A processor in a closed plastic camera head gives off 0.8 W. Bring that heat to the outer shell.

Datum: head axis, z up from the head's underside, +y back. The processor's can is 16 mm square, centred at (x 0, z 33.5), with its rear face at y −2.1. A soft pad, 14 × 14 × 1 mm, goes on it and should be squeezed to 0.8 mm. Two posts at (±12.3, z 35.5) end at y −1.3 and take 2 mm screws, driven from behind.

The shell's inside radius falls from 20.27 mm at z 20 to 19.9 at z 58; the inner frame is open at both sides over that length. An antenna plug at (−6, z 44) reaches y −1.2, and its lead goes upward. Keep metal at least 15 mm below the antenna at z 76. Quantity: 300,000 a year.

The heat must spread from a 14 mm square to a wide area, so I use 0.8 mm aluminium sheet, 5052-H32. It conducts well, bends without cracking and weighs little. The part is blanked, then formed on a multi-slide.

Its flat lies at y −1.3, which squeezes the pad to 0.8 mm. Both sides bend back into wings of 19.8 mm radius that follow the shell from z 20 to 58, and so end 17.5 mm below the antenna. Together they offer about 15 cm². The air gap averages 0.28 mm: 0.026 × 0.0015 / 0.00028 = 0.14 W/K, so 0.8 W costs about 6 K there.

The wings curl over the two screws, so each has a 6 mm gap that lets the screwdriver through. A 5 mm wide slot, longer upward, clears the antenna plug and its lead. Tumbling removes burrs near the wires.

The part in OpenSCAD (millimetres):

```openscad
// Heat spreader. It lies on the pad, and its wings give the heat to the shell. A gap in each wing lets the screwdriver pass. Its x runs up the head, its y toward the head's +x and its z back; its origin is the head's point x 0, y -1.3, z 35.5.

$fn = 180;
eps = 0.01;

CLEAR = 2.3;
BOARD_T = 1;
MAIN_Y = -5.5;
MODULE = [18, 22, 2.4];
MODULE_Z = 35.5;
COAX = [6, 8.5];
PAD_GAP = 0.8;
SPREADER_Y = MAIN_Y + BOARD_T + MODULE[2] + PAD_GAP;
SPREADER_T = 0.8;
SPREADER_SCREW = [12.3, MODULE_Z];
// its wings lie along the shell
SPREADER_Z = [20, 58];
WING_R = 19.8;
WING_BEND = 1.2;
WING_ANGLES = [6, 36, 67];
WING_TIP = 1;
WING_GAP = 6;
// in the spreader, over the antenna's MHF1 plug, which stands 2.5 high
COAX_SLOT_L = 3;
COAX_SLOT_W = 5;

start = WING_ANGLES[0];
gap = WING_ANGLES[1];
tip = WING_ANGLES[2];
low = SPREADER_Z[0] - SPREADER_SCREW[1];
high = SPREADER_Z[1] - SPREADER_SCREW[1];

// Half of the spreader's section along the middle of the sheet: the bend's radius, the wing's radius, the straight between them, the flat.
t = SPREADER_T / 2;
bend = WING_BEND + t;
wing = WING_R - t;
straight = ((wing - bend) * sin(start) - SPREADER_Y - t - bend) / cos(start);
flat = (wing - bend) * cos(start) + straight * sin(start);

// A point of the section at this angle around the bend's centre.
function on_bend(radius, angle) =
    [flat + radius * cos(angle), t + bend + radius * sin(angle)];

// A point of the section at this angle around the shell's axis.
function on_wing(radius, angle) =
    [radius * cos(angle), -SPREADER_Y + radius * sin(angle)];

// The angles of an arc's points, both ends included.
function steps(from, to) =
    let (n = ceil(abs(to - from) * $fn / 360))
    [for (i = [0 : n]) from + (to - from) * i / n];

// Half of the spreader's section, with its whole wing.
module half() {
    tip_line = WING_TIP * [-sin(tip), cos(tip)];
    polygon(concat(
        [[0, 0]],
        [for (a = steps(-90, start)) on_bend(bend + t, a)],
        [for (a = steps(start, tip)) on_wing(wing + t, a)],
        [on_wing(wing + t, tip) + tip_line, on_wing(wing - t, tip) + tip_line],
        [for (a = steps(tip, start)) on_wing(wing - t, a)],
        [for (a = steps(start, -90)) on_bend(bend - t, a)],
        [[0, SPREADER_T]]
    ));
}

// Extrudes a section in y and z from x = a to x = b.
module along_x(a, b) {
    translate([a, 0, 0])
        rotate([90, 0, 90])
            linear_extrude(b - a)
                children();
}

module spreader() {
    along_x(low, high) {
        half();
        mirror([1, 0]) half();
    }
}

// Opens both wings above the angle gap.
module wing_gap() {
    along_x(-WING_GAP / 2, WING_GAP / 2)
        polygon([
            on_wing(0, 0),
            on_wing(2 * WING_R, gap),
            on_wing(2 * WING_R, 180 - gap)
        ]);
}

module screw_holes() {
    for (side = [-1, 1])
        translate([0, side * SPREADER_SCREW[0], -eps])
            cylinder(d = CLEAR, h = SPREADER_T + 2 * eps);
}

module coax_slot() {
    translate([COAX[1], -COAX[0], -eps])
        linear_extrude(SPREADER_T + 2 * eps)
            hull()
                for (x = [0, COAX_SLOT_L])
                    translate([x, 0]) circle(d = COAX_SLOT_W);
}

difference() {
    spreader();
    wing_gap();
    screw_holes();
    coax_slot();
}
```
